One stator tooth needs its winding: 25 turns, to match the amplifier, carrying 12.7 A continuously. A motor has twelve, so we make 72,000 a year, all by machine.

Measure radii from the motor's axis. The lined tooth is 10 mm wide, on a stack 127 mm long. End insulators rise 3.5 mm beyond the stack, with edges of 1.5 mm radius. Wire may lie between radius 26.9 and radius 47.75. The next coil begins at the slot's middle plane, 15° from the tooth's middle, and needs a film between.

In front, a bearing of 31 mm radius ends 7 mm from the stack, and its housing, of 36 mm radius, ends 9 mm from it. At the rear, a circuit board lies from 14 to 16.4 mm beyond the stack, between radii 36.5 and 55. Both wire ends are soldered into it. A slot in the insulator's outer cheek, 5.9 mm off the middle, admits the start. The winding runs at about 130 °C.

Space in a slot that narrows inward decides this winding. Enamelled copper wire of 1.6 mm, 1.7 over the enamel, is laid at 1.73 mm pitch. Twelve turns then take 20.76 mm of the 20.85 available. The current density is 12.7 A / 2.01 mm² = 6.3 A/mm².

The turns lie in layers of 12, 8 and 5, each in the grooves of the one below. The upper layers stop further out, where the slot is wider. The nearest straight wire stays about 0.5 mm from the slot's middle plane. The second layer also ends at radius 33, outside the front bearing, because its head reaches 7 mm and would leave no gap there. Only the first layer faces the bearing, with 1.5 mm between them.

The start comes through the cheek straight to the outermost turn, so it crosses no others. Each turn steps to the next at the rear, where there is more height. Both ends stand 17.5 mm beyond the stack, which leaves 1.1 mm above the board for solder.

The model, in build123d:

```python
"""Coil. 25 turns of enamelled wire in three layers. The second stops outside the front bearing's radius, as its head would leave no gap there."""

import math
from build123d import *

SHEET, SHEETS = 0.5, 254
STACK = SHEET * SHEETS
TOOTH_W = 9.5
YOKE = 48
LINER_T = 0.25
LINER_LAP = 2
DRUM_R = 1.5
ENTRY_L = 5.4
WIRE_D, ENAMEL, WIRE_PITCH, LEAD_L = 1.6, 0.05, 1.73, 17.5  # IEC 60317 grade 2, 1.706 over the enamel at most
CROSS_RISE = (0, 0.5, 1, 2.4)  # of the wire that steps from turn to turn, at each level
TURNS = [(0, row, 0) for row in range(12)] + [(1, row, 1) for row in range(7, -1, -1)] + [(2, 1, 2)] + [(2, row, 3) for row in range(2, 6)]  # layer, row, level at which the wire crosses to it


def wire_place(layer, row):
    """Each layer lies in the grooves of the one below."""
    clear = LINER_T + WIRE_PITCH / 2
    return TOOTH_W / 2 + clear + layer * WIRE_PITCH * math.sqrt(3) / 2, YOKE - clear - (row + layer % 2 / 2) * WIRE_PITCH


def wire_radius(layer):
    return wire_place(layer, 0)[0] - TOOTH_W / 2 + DRUM_R


def coil_head(layer, tier=0):
    """How far the wire's middle stands beyond the stack."""
    return LINER_LAP + wire_radius(layer) + CROSS_RISE[tier]


START_LEAD, END_LEAD = (-wire_place(0, 0)[0], wire_place(0, 0)[1] + ENTRY_L), wire_place(*TURNS[-1][:2])


def coil_corners():
    """The wire's way as (corner, bend radius). It enters through the cheek, and each turn steps to the next at the rear."""
    way = [(Vector(*START_LEAD, STACK + LEAD_L), 0)]
    way += [(Vector(START_LEAD[0], y, STACK + coil_head(0)), wire_radius(0)) for y in (START_LEAD[1], wire_place(0, 0)[1])]
    for (layer, row, _), following in zip(TURNS, TURNS[1:] + [None]):
        (x, y), radius = wire_place(layer, row), wire_radius(layer)
        way += [(Vector(side * x, y, -coil_head(layer)), radius) for side in (-1, 1)]
        if following:
            next_layer, next_row, tier = following
            (next_x, next_y), height = wire_place(next_layer, next_row), STACK + coil_head(next_layer, tier)
            way += [(Vector(x, y, height), radius), (Vector(-next_x, next_y, height), wire_radius(next_layer))]
    return way + [(Vector(*END_LEAD, STACK + LEAD_L), 0)]


way = coil_corners()
with BuildPart() as coil:
    with BuildLine() as path:
        here = way[0][0]
        for (before, _), (corner, radius), (after, _) in zip(way, way[1:], way[2:]):
            coming, going = (corner - before).normalized(), (after - corner).normalized()
            Line(here, corner - coming * radius)
            here = corner + going * radius
            TangentArc(corner - coming * radius, here, tangent=coming)
        Line(here, way[-1][0])
    with BuildSketch(Plane(way[0][0])):
        Circle(WIRE_D / 2 + ENAMEL)
    sweep(path=path.line)

result = coil.part
```
